At the front of a rack's top basket, two upright posts of 12 mm square tube stand 408 mm apart, centre to centre. We need the level piece that joins their upper ends and completes the frame. A 10 mm rail, its centre 5 mm below the frame's top, meets each corner from behind.

People grip this piece to steady the robot: count on 100 N at its middle. Posts and rail are 304 stainless steel, TIG welded and polished afterwards. Each post is closed at its foot, and no tube end may stay open, because the rack is wiped with disinfectant. One per robot, 100 a year.

Both ends are cut at 45 degrees. Post and bar then close each other's ends, with no caps to add and one clean seam to polish at each corner.

The section is the posts' own: 12 mm square tube in 304, with a 1 mm wall. The bar is 420 mm long on top and 396 mm underneath, so its centre line matches the 408 mm between the posts. 100 N pressing on the middle of a freely supported bar gives 10.2 N m and about 90 MPa beside the vent hole, well under the 205 MPa yield.

Closing every end traps air, which would blow out through the last weld as it heats. A single 3.2 mm hole at mid-length vents the bar and, through the mitres, both posts. It is in the underside, where liquid does not run in and nobody sees it.

Sawing and one drilled hole are all the work there is before welding.

CAD program (CadQuery, mm):

```python
"""Basket bar. Mitred at both ends; the hole in its underside vents it and the posts for welding.
It is drawn on end: its length runs along z, with the origin at its middle, and its underside faces +x"""

from math import radians, tan
import cadquery as cq

RACK_HALF = 204
BASKET_BAR = 12
RACK_WALL = 1
VENT_D = 3.2
MITRE = 45


def square_tube(size, wall, length):
    """Square tube along z, from z = 0."""
    inside = size - 2 * wall
    bore = (
        cq.Workplane("XY")
        .rect(inside, inside)
        .extrude(length)
        .edges("|Z")
        .fillet(0.5 * wall)
    )
    return (
        cq.Workplane("XY")
        .rect(size, size)
        .extrude(length)
        .edges("|Z")
        .fillet(1.5 * wall)
        .cut(bore)
    )


# The mitred outline, seen from the side and wider than the bar
rise = BASKET_BAR * tan(radians(MITRE))
outline = (
    cq.Workplane("XZ")
    .polyline([
        (-BASKET_BAR, -RACK_HALF - rise),
        (BASKET_BAR, -RACK_HALF + rise),
        (BASKET_BAR, RACK_HALF - rise),
        (-BASKET_BAR, RACK_HALF + rise),
    ])
    .close()
    .extrude(BASKET_BAR, both=True)
)

vent = cq.Workplane("YZ").circle(VENT_D / 2).extrude(BASKET_BAR)

result = (
    square_tube(BASKET_BAR, RACK_WALL, 2 * (RACK_HALF + BASKET_BAR))
    .translate((0, 0, -RACK_HALF - BASKET_BAR))
    .intersect(outline)
    .cut(vent)
)
```
